A motor pinion at 1,600 r/min drives this wheel, the first and fastest in an actuator's gearbox. Quiet running matters. Datum: the shoulder on the wheel's shaft; z runs towards the motor.

- Pinion: 11 teeth, module 0.5, 20° right-hand helix, shift +0.3, toothed from z 0 to 6, 17.56 mm away. Ratio 5.
- Motor torque 0.15 N m, either way.
- Shaft seat 7.52 mm across and 5.3 mm long, with a 2 mm cross pin, 12 mm long, already in it at z 2.5.
- A second shaft, 7.5 mm across, runs 19.5 mm away. Its 12 mm washer starts at z 5.5.
- Greased for life.
- Yearly need: 3,000.

Five times 11 gives 55 teeth. They lean 20° left to match the pinion, and a shift of −0.3 keeps the centre distance.

The tooth force is small: 0.15 N m / 2.93 mm = 51 N, or about 58 MPa on a 5 mm face. Wear decides the material, since small teeth at this speed run against a hard pinion for life. I choose 16MnCr5, turned from bar, hobbed and case-hardened, with the bore ground.

The tips are 30.0 mm across and clear the neighbouring shaft by 0.8 mm. The 5 mm width stops 0.5 mm short of that shaft's washer.

The 7.5 mm bore presses on by 0.02 mm. A slot 12.6 × 2.2 mm runs right through the wheel, so it slides over the pin that is already in the shaft. The slot's corners have a 0.6 mm radius, and 7.6 mm of steel remains between its ends and the tooth roots.

The model, in CadQuery:

```python
"""First wheel."""

from math import acos, atan, cos, degrees, pi, radians, sin, tan
import cadquery as cq


def polar(radius, angle):
    return (radius * cos(radians(angle)), radius * sin(radians(angle)))


class Gear:
    """Involute teeth; shift in modules, helix in degrees (+ is right-handed)."""

    def __init__(self, module, teeth, shift=0, helix=0):
        self.module = module
        self.teeth = teeth
        self.shift = shift
        self.helix = helix

    @property
    def pitch_d(self):
        return self.module * self.teeth / cos(radians(self.helix))

    @property
    def tip_d(self):
        return self.pitch_d + 2 * self.module * (1 + self.shift)

    @property
    def root_d(self):
        return self.tip_d - 4.5 * self.module

    @property
    def lead(self):
        return pi * self.pitch_d / tan(radians(self.helix))


LEAD_IN = 0.3
PRESSURE_ANGLE = 20
SHIFT, HELIX, BACKLASH = 0.3, 20, 0.05
WHEEL = Gear(0.5, 55, -SHIFT, -HELIX)
WHEEL_AT = (82.5, 87.5)
WHEEL_BORE = 7.5
PIN_SLOT = (12.6, 2.2, 0.6)


def tooth_gap(gear, z):
    """One gap of a gear in the plane at z, centred on +x."""
    alpha = atan(tan(radians(PRESSURE_ANGLE)) / cos(radians(gear.helix)))
    base = gear.pitch_d / 2 * cos(alpha)
    half_tooth = (pi / 2 + 2 * gear.shift * tan(radians(PRESSURE_ANGLE))) / gear.teeth - BACKLASH / gear.pitch_d + tan(alpha) - alpha
    low, high = gear.root_d / 2 + 0.22 * gear.module, gear.tip_d / 2 + 0.1 * gear.module

    def flank(radius, side):
        roll = acos(min(base / radius, 1))
        return polar(radius, side * degrees(pi / gear.teeth - half_tooth + tan(roll) - roll))

    radii = [low + (high - low) * k / 6 for k in range(7)]
    return (
        cq.Workplane("XY", origin=(0, 0, z))
        .spline([flank(r, -1) for r in radii])
        .threePointArc((high, 0), flank(high, 1))
        .spline([flank(r, 1) for r in reversed(radii)])
        .threePointArc((gear.root_d / 2, 0), flank(low, -1))
        .close()
    )


def hobbed(gear, start, end):
    """What the hob takes out between two z; a tooth stands on +x at the start."""
    over, twist = 0.2, 360 / gear.lead
    length = end - start + 2 * over
    one = tooth_gap(gear, start - over).twistExtrude(length, twist * length).val()
    return (
        cq.Workplane("XY")
        .polarArray(0, 180 / gear.teeth - twist * over, 360, gear.teeth)
        .eachpoint(lambda loc: one.moved(loc))
    )


width = WHEEL_AT[1] - WHEEL_AT[0]

gear = (
    cq.Workplane("XY")
    .circle(WHEEL.tip_d / 2)
    .circle(WHEEL_BORE / 2)
    .extrude(width)
    .edges("%CIRCLE")
    .chamfer(LEAD_IN)
)
gear = gear.cut(hobbed(WHEEL, 0, width))

slot_length, slot_width, slot_radius = PIN_SLOT
pin_slot = (
    cq.Workplane("XY")
    .rect(slot_length, slot_width)
    .extrude(width)
    .edges("|Z")
    .fillet(slot_radius)
)

result = gear.cut(pin_slot)
```
